Carrier for a drone's tilting camera, 30,000 a year.

Datum: middle of the tilt axis; x to the right seen from the front, y rearward, z up. The camera (8 g, 32.5 mm wide over its hubs) tilts 90° on two tubes: 3 mm on the right, 8 mm on the left for its lead. An arc on its left side stops against you 5.8 mm before and behind the axis.

You hang from a shelf at z = 26.5 on four soft dampers with 3.2 mm necks, grooved for a 1.2 mm wall at z = 21 to 22.2, at (±12.5, 10) and (±11.5, -0.5). A servo, x -5 to 11 and y -3.5 to 12, has its top at z = 18.1 and lugs for 1.7 x 5 mm tapping screws at (-7.5, 5) and (0, -6); it gives 0.028 N·m at the camera. A spring leg pushes at y = -1.6, z = 9, close inside the left support.

Two screws for the drone's nose, with 3.8 mm heads, pass upward with their driver at (±19, 10.5). Leads leave rearward. Folded motors pass at x = ±29; the hull is at y = 15.7.

One ABS moulding holds camera and servo, so the distance between their axes comes from the tool and not from assembly.

The roof is 1.2 mm thick, as the dampers' grooves ask, with four 3.2 mm holes. A skirt 11.2 mm deep stiffens it and hides the servo. At 51 mm wide it stays 3.5 mm clear of the folded motors. The back is open, so the leads run straight out.

Two arms hang from the roof with their inner faces at x = ±16.5. They are 2.6 mm thick and 11.6 mm wide, which puts their edges where the camera's arc must stop and leaves 1.8 mm beside the wide tube's hole. The holes are 0.05 mm over the tubes, for glue.

Two bosses and a rib seat the servo at z = 18.1. A rib beside the left arm takes the spring's leg. Holes of 4.3 mm let the nose's screws, heads and all, and their driver through.

Everything draws vertically except the tubes' holes, which two slides core from the sides.

The model, in FreeCAD:

```python
"""Cradle, drawn in the drone's own axes: the brief's datum, the middle of the tilt axis, lies at (0, -85, 19.5)."""

import FreeCAD as App
import Part
from FreeCAD import Vector
from math import acos, cos, radians, sin, tan

DRAFT = 1
SHUT_OFF = 3  # lean of the edges of windows, along which the mould's halves shut on each other
HEAD_ROOM = 4.3
FINE_PILOT = 1.35
FINE_BOSS = 3.7


def pair(x, y):
    return [(x, y), (-x, y)]


NOSE_SCREWS = pair(19, -74.5)
TILT_Y = -85
TILT_Z = 19.5
CRADLE_HALF, CRADLE_Y, CRADLE_CORNER, CRADLE_Z, CRADLE_WALL = 25.5, (-95.7, -70.6), 11, (30.5, 41.7), 1.2  # half width; front and rear; radius of the front corners; underside and top; wall
MODULE = 0.5
PINION_TEETH = 21
GEAR_TEETH = 39
SERVO_Z = TILT_Z + MODULE * (PINION_TEETH + GEAR_TEETH) / 2
SERVO_T = 6.2
SERVO_SCREWS = [(-7.5, TILT_Y + 5), (0, TILT_Y - 6)]
YOKE_X, YOKE_T, YOKE_W = 16.5, 2.6, 11.6
TRUNNION_D = 3
LEAD_TRUNNION_D = 8
TRUNNION_GLUE = 0.05
TILT_WIRE = 0.4
TILT_COIL_R = 5.7
TILT_LEG_ANGLE = 150
TILT_REST = (1.4, 9)
DAMPERS = pair(12.5, -75) + pair(11.5, -85.5)
DAMPER_HOLE = 3.2


def post(at, d, root, tip, draft=DRAFT):
    """A boss or a cored hole along Z: d across at its tip, wider toward its root."""
    height = tip - root
    return Part.makeCone(d / 2 + height * tan(radians(draft)), d / 2, height, Vector(*at, root))


def bore(at, d, z0, z1):
    return Part.makeCylinder(d / 2, z1 - z0, Vector(*at, z0))


def contour(corners, z, grow=0.0):
    """A closed outline through (x, y) or (x, y, radius), moved outward by grow."""
    area = sum(a[0] * b[1] - a[1] * b[0] for a, b in zip(corners, corners[1:] + corners[:1]))
    corners = corners if area > 0 else corners[::-1]
    points, turns = [Vector(c[0], c[1], z) for c in corners], []
    for k, corner in enumerate(corners):
        come = (points[k] - points[k - 1]).normalize()
        go = (points[(k + 1) % len(points)] - points[k]).normalize()
        out = (come + go).normalize().cross(Vector(0, 0, 1))
        half = acos(max(-1, min(1, come.dot(go)))) / 2
        point = points[k] + out * (grow / cos(half))
        convex = 1 if come.cross(go).z > 0 else -1
        r = max(corner[2] + convex * grow, 0.2) if len(corner) > 2 else 0
        turns.append((point - come * (r * tan(half)), point - out * (convex * r * (1 / cos(half) - 1)), point + go * (r * tan(half))))
    edges = []
    for turn, following in zip(turns, turns[1:] + turns[:1]):
        if (turn[0] - turn[2]).Length > 1e-6:
            edges.append(Part.Arc(*turn).toShape())
        edges.append(Part.LineSegment(turn[2], following[0]).toShape())
    return Part.Wire(edges)


def pad(corners, z0, z1, draft=DRAFT, grow=0.0):
    """An extrusion that has its outline at z0 and narrows toward z1; a negative draft widens it."""
    return Part.makeLoft([contour(corners, z0, grow), contour(corners, z1, grow - abs(z1 - z0) * tan(radians(draft)))], True, True)


def rect(x0, x1, y0, y1):
    return [(x0, y0), (x1, y0), (x1, y1), (x0, y1)]


def about(at, w, l):
    return rect(at[0] - w / 2, at[0] + w / 2, at[1] - l / 2, at[1] + l / 2)


def rib(corners, root, tip):
    """A rib or a notch that has its outline at its tip and is wider toward its root."""
    return pad(corners, tip, root, -0.6)


def opening(corners, mouth, floor):
    """A window in a wall's rim that has its outline at its floor and is wider toward its mouth."""
    return pad(corners, floor, mouth, -SHUT_OFF)


def polar(r, angle):
    return r * cos(radians(angle)), r * sin(radians(angle))


def cradle_body(wall=0.0):
    (front, rear), h = CRADLE_Y, CRADLE_HALF
    return pad([(-h, front, CRADLE_CORNER), (h, front, CRADLE_CORNER), (h, rear, 2), (-h, rear, 2)], CRADLE_Z[0] - wall, CRADLE_Z[1] - wall, grow=-wall)


def cradle_back_opening():
    return opening(rect(-CRADLE_HALF + 3.5, CRADLE_HALF - 3.5, CRADLE_Y[1] - 3, CRADLE_Y[1] + 3), CRADLE_Z[0] - 1, CRADLE_Z[1] - CRADLE_WALL)


def make_cradle():
    roof, servo_top = CRADLE_Z[1] - CRADLE_WALL + 0.3, SERVO_Z + SERVO_T / 2
    yoke_tip = TILT_Z - YOKE_W / 2
    yoke = rib(about((YOKE_X + YOKE_T / 2, TILT_Y), YOKE_T - 0.1, YOKE_W), roof, yoke_tip)
    yoke = yoke.makeFillet(YOKE_W / 2 - 0.5, [e for e in yoke.Edges if e.CenterOfMass.z < yoke_tip + 0.01 and abs(e.CenterOfMass.y - TILT_Y) > 1])

    cradle = cradle_body()
    cradle = cradle.makeFillet(1.2, [e for e in cradle.Edges if e.CenterOfMass.z > CRADLE_Z[1] - 0.01])
    cradle = cradle.cut([cradle_body(CRADLE_WALL), cradle_back_opening()]).removeSplitter()

    # yoke with a rib for the tilt spring's leg, the servo's bosses and bed, and holes for the driver of the nose's screws
    normal, foot = polar(1, TILT_LEG_ANGLE), TILT_REST[1]
    rest = TILT_Y + (TILT_COIL_R + TILT_WIRE / 2 - normal[1] * foot) / normal[0]
    cradle = cradle.fuse([
        yoke,
        yoke.mirror(Vector(0, 0, 0), Vector(1, 0, 0)),
        rib(rect(-YOKE_X - 0.5, TILT_REST[0] - YOKE_X, rest - 1.2, rest), roof, TILT_Z + foot),
    ]).removeSplitter()
    cradle = cradle.cut([bore(at, HEAD_ROOM, roof - 1, CRADLE_Z[1] + 1) for at in NOSE_SCREWS])
    bosses = [bore(at, FINE_BOSS, servo_top, roof) for at in SERVO_SCREWS]
    cradle = cradle.fuse(bosses + [rib(about((6, TILT_Y + 5), 1, 12), roof, servo_top)]).removeSplitter()
    cradle = cradle.cut([post(at, FINE_PILOT - 0.05, servo_top - 0.1, CRADLE_Z[1] + 0.1, 0.5) for at in SERVO_SCREWS])
    cradle = cradle.cut([bore(at, DAMPER_HOLE, roof - 1, CRADLE_Z[1] + 1) for at in DAMPERS])
    cradle = cradle.cut([
        Part.makeCylinder((d + TRUNNION_GLUE) / 2, 20, Vector(0, TILT_Y, TILT_Z), Vector(side, 0, 0))
        for d, side in ((TRUNNION_D, 1), (LEAD_TRUNNION_D, -1))
    ])
    return cradle.removeSplitter()


result = make_cradle()
Part.show(result)
```
